In a steering servo's gear train this pinion turns freely on a fixed, hardened 2.49 mm pin at up to 2,700 rpm, in grease. A 2 mm thick acetal wheel sits round its foot, from 0.1 to 2.1 mm above the lower end, and must never slip on it. Further up it drives a steel wheel of 54 teeth, module 0.4, profile shift −0.4, at 13.2 mm centres, whose face lies between 2.6 and 5.1 mm. The space along the pin, from the bush below to the gear above, is 5.6 mm. Torque at stall is 0.062 N·m. Make 20,000 a year.

The centres and the mating wheel fix 12 teeth at module 0.4, shifted out by 0.4 to keep their roots full. The tooth load is 62 N·mm ÷ 2.4 mm = 26 N on a 2.5 mm face, about 760 MPa of contact stress at stall. Brass would not last there, so I use 42CrMo4 bar, bought quenched and tempered. It can be hobbed as it comes and needs no hardening or grinding afterwards.

The teeth run from end to end. That lets the hob pass straight through, and the same teeth key the acetal wheel: 25 N or so is shared by twelve flanks, roughly 1 MPa on the plastic. No knurl or flat is needed.

The length of 5.4 mm leaves 0.1 mm of play at each end. The bore is reamed to 2.52 mm, for 0.03 mm of running play, with 0.8 mm of steel left under the teeth.

The part in build123d (millimetres):

```python
"""First pinion."""

import math
from build123d import *

MESH_2 = (0.4, 12, 54, 0.05)
PRESSURE_ANGLE, SHIFT, PINION_BACKLASH = 20, 0.4, 0.01  # pinions are shifted out, wheels in; the wheel takes the rest of the backlash
GEAR_BORE = 2.52
BREAK = 0.2
FIRST_PINION_L = 5.4


def pinion_of(mesh):
    return mesh[0], mesh[1], SHIFT, PINION_BACKLASH


def tip_d(module, teeth, shift, backlash=0):
    return module * (teeth + 2 + 2 * shift)


def polar(radius, degrees):
    return radius * math.cos(math.radians(degrees)), radius * math.sin(math.radians(degrees))


def level(z):
    return Plane.XY.offset(z)


def gear_outline(module, teeth, shift, backlash, angle=PRESSURE_ANGLE, z=0):
    """Involute teeth, 2.25 modules deep, with one tooth on +x."""
    alpha, pitch_r = math.radians(angle), module * teeth / 2
    base_r, tip_r = pitch_r * math.cos(alpha), tip_d(module, teeth, shift) / 2
    root_r = tip_r - 2.25 * module
    thickness = module * (math.pi / 2 + 2 * shift * math.tan(alpha)) - backlash

    def half_tooth(r):
        roll = math.acos(min(base_r / r, 1))
        return math.degrees(thickness / 2 / pitch_r + math.tan(alpha) - alpha - math.tan(roll) + roll)

    start_r = max(base_r, root_r)
    radii = [start_r + (tip_r - start_r) * share for share in (0, 0.15, 0.4, 0.7, 1)]
    with BuildSketch(level(z)) as outline:
        with BuildLine():
            for k in range(teeth):
                middle, following = k * 360 / teeth, (k + 1) * 360 / teeth
                for side in (-1, 1):
                    Spline([polar(r, middle + side * half_tooth(r)) for r in radii])
                    if root_r < base_r:
                        Line(polar(root_r, middle + side * half_tooth(root_r)), polar(base_r, middle + side * half_tooth(base_r)))
                ThreePointArc([polar(tip_r, middle + side * half_tooth(tip_r)) for side in (-1, 0, 1)])
                ThreePointArc([polar(root_r, a) for a in (middle + half_tooth(root_r), (middle + following) / 2, following - half_tooth(root_r))])
        make_face()
    return outline.sketch


def bore_section(diameter, length):
    """Half the section of a bore with both mouths broken, for a revolve about z."""
    with BuildSketch(Plane.XZ) as section:
        r = diameter / 2
        Polygon((0, 0), (r + BREAK, 0), (r, BREAK), (r, length - BREAK), (r + BREAK, length), (0, length), align=None)
    return section.sketch


with BuildPart() as pinion:
    extrude(gear_outline(*pinion_of(MESH_2)), FIRST_PINION_L)
    revolve(bore_section(GEAR_BORE, FIRST_PINION_L), Axis.Z, mode=Mode.SUBTRACT)

result = pinion.part
```
